The sliding half of a belt pulley needs a sleeve to run on, clamped on a 15 mm crankshaft between a hardened plate and a thin washer that stand 40 mm apart. Measured from the plate, a bronze bush with a fitted bore of 22.038 to 22.085 mm bears from 1.0 to 28.0 mm at one end of travel and from 12.3 to 39.3 mm at the other, with 0.010 to 0.075 mm of clearance wanted. The nut clamps the sleeve with 39 kN, the belt tilts the bush on it with 60 N m once a turn, there is no grease at up to 130 °C, and 50,000 are made a year.

The bush sets the outside: 22.015 ± 0.005 mm gives 0.018 to 0.075 mm of clearance over both bands. Grinding holds that on hardened steel.

Tilt presses the bush's edge on the sleeve with 6 × 60,000/(22 × 27²) = 22 MPa, so the surface must be hard and smooth. I choose 16MnCr5, cold extruded, case hardened, and ground outside, inside and on both ends. The extrusion leaves little to grind away.

The length is 40 mm, with 0.5 mm chamfers. The full diameter therefore runs to 39.5 mm, and the bush stops 0.2 mm short of its end.

The bore is 15.03 mm, a close sliding fit on the shaft. Clamping puts 39 kN on an end ring of 145 mm², about 270 MPa, which hardened steel carries easily. Ground ends keep the sleeve square to the shaft when the nut is tight.

The model, in CadQuery:

```python
"""Boss."""

import cadquery as cq

SHAFT_FIT = 15.03
EDGE = 0.5
BOSS_D, BOSS_L = 22.015, 40

result = (
    cq.Workplane("XY")
    .circle(BOSS_D / 2)
    .circle(SHAFT_FIT / 2)
    .extrude(BOSS_L)
    .edges("%CIRCLE")
    .chamfer(EDGE)
)
```
